- Trailing arm that carries one twin road wheel of a tracked robot. Datum: the pivot axis, with the wheel axle on a line from it.
- Pivot: a round hub, 80 outside.
- Wheel axle: 25.06 diameter, parallel to the pivot, 176 away.
- Damper bolt: 127 along the line and 44 above it. Its two clevis plates are 28 wide, stand 20 apart, reach 52 down from the bolt, and lie on the arm's two faces.
- The belt's guide lugs pass 31 below the axle's centre.
- Worst load: 2.7 kN upward at the axle, half the robot's weight, and 1.9 kN sideways from the guide lugs, some 44 below the axle, when it turns on the spot. The line slopes down at 48°.
- Wet grit and heat; 1,200 a year.

Sideways load decides this arm. Upward load is caught by the damper close to the axle, so it bends the arm little.

The clevis plates fix the thickness at 20, so I cut it by laser from 20 mm S355, which welds to hub and plates. It is 38 wide. A flute 3 deep and 16 wide in each face leaves a 14 mm web between two full ribs. Where the flute reaches full width, 54 from the pivot, 1.9 kN × (122 + 44 × sin 48°) mm on 1,830 mm³ gives 161 MPa, against 345 at this thickness. The flutes save only about 43 g.

The flutes are 60 long, and end 106 from the pivot. The clevis plates cover 113 to 141, which leaves 7 of flat face for the weld beside them. Flutes of 94 would save 25 g more, but end at 140, under the plates. Most of each plate's lower end then lies over the flute, where it can't be welded, and wet grit gets in behind it.

The inner end is cut to the hub's 80 circle for the weld. The eye has a radius of 25, which leaves 12.5 round the axle and 6 to the passing lugs. Its 25 bore is reamed after welding, parallel to the hub's bore, and grips the axle by 0.06.

The model, in FreeCAD:

```python
"""Swing arm. Its pivot is the origin, and its axle lies on x."""

import math
import FreeCAD as App
import Part
from FreeCAD import Vector

ARM_L = 176
ARM_W = 38
ARM_T = 20
ARM_FLUTE = (60, 16, 3)  # length, width, depth; it leaves a rib along each edge, and ends short of the clevis plates
WHEEL_BEARING = (20, 47, 20.6)  # 3204: bore, outside, width
WHEEL_HUB = (WHEEL_BEARING, 25, 16, 70, 58)  # bearing, axle's middle, axle's thread, cap, cap's screw circle
HUB_D = 80
END_R = 25


def outline(start, end, half, start_crown, end_crown):
    """A face between two lines at y = -half and y = half, closed by an arc through a crown on x at each end."""
    a, b = Vector(start, -half, 0), Vector(end, -half, 0)
    c, d = Vector(end, half, 0), Vector(start, half, 0)
    return Part.Face(Part.Wire([
        Part.LineSegment(a, b).toShape(),
        Part.Arc(b, Vector(end_crown, 0, 0), c).toShape(),
        Part.LineSegment(c, d).toShape(),
        Part.Arc(d, Vector(start_crown, 0, 0), a).toShape(),
    ]))


def arm_flute():
    (length, width, _), start = ARM_FLUTE, HUB_D / 2 + 6
    r = width / 2
    return outline(start + r, start + length - r, r, start, start + length)


half = ARM_W / 2
hub_x = math.sqrt((HUB_D / 2) ** 2 - half ** 2)
end_x = ARM_L - math.sqrt(END_R ** 2 - half ** 2)
arm = outline(hub_x, end_x, half, HUB_D / 2, ARM_L + END_R).extrude(Vector(0, 0, ARM_T))
arm = arm.cut(Part.makeCylinder(WHEEL_HUB[1] / 2, ARM_T + 2, Vector(ARM_L, 0, -1)))
for z, way in ((0, 1), (ARM_T, -1)):
    flute = arm_flute().translated(Vector(0, 0, z))
    arm = arm.cut(flute.extrude(Vector(0, 0, way * ARM_FLUTE[2])))

result = arm
Part.show(result)
```
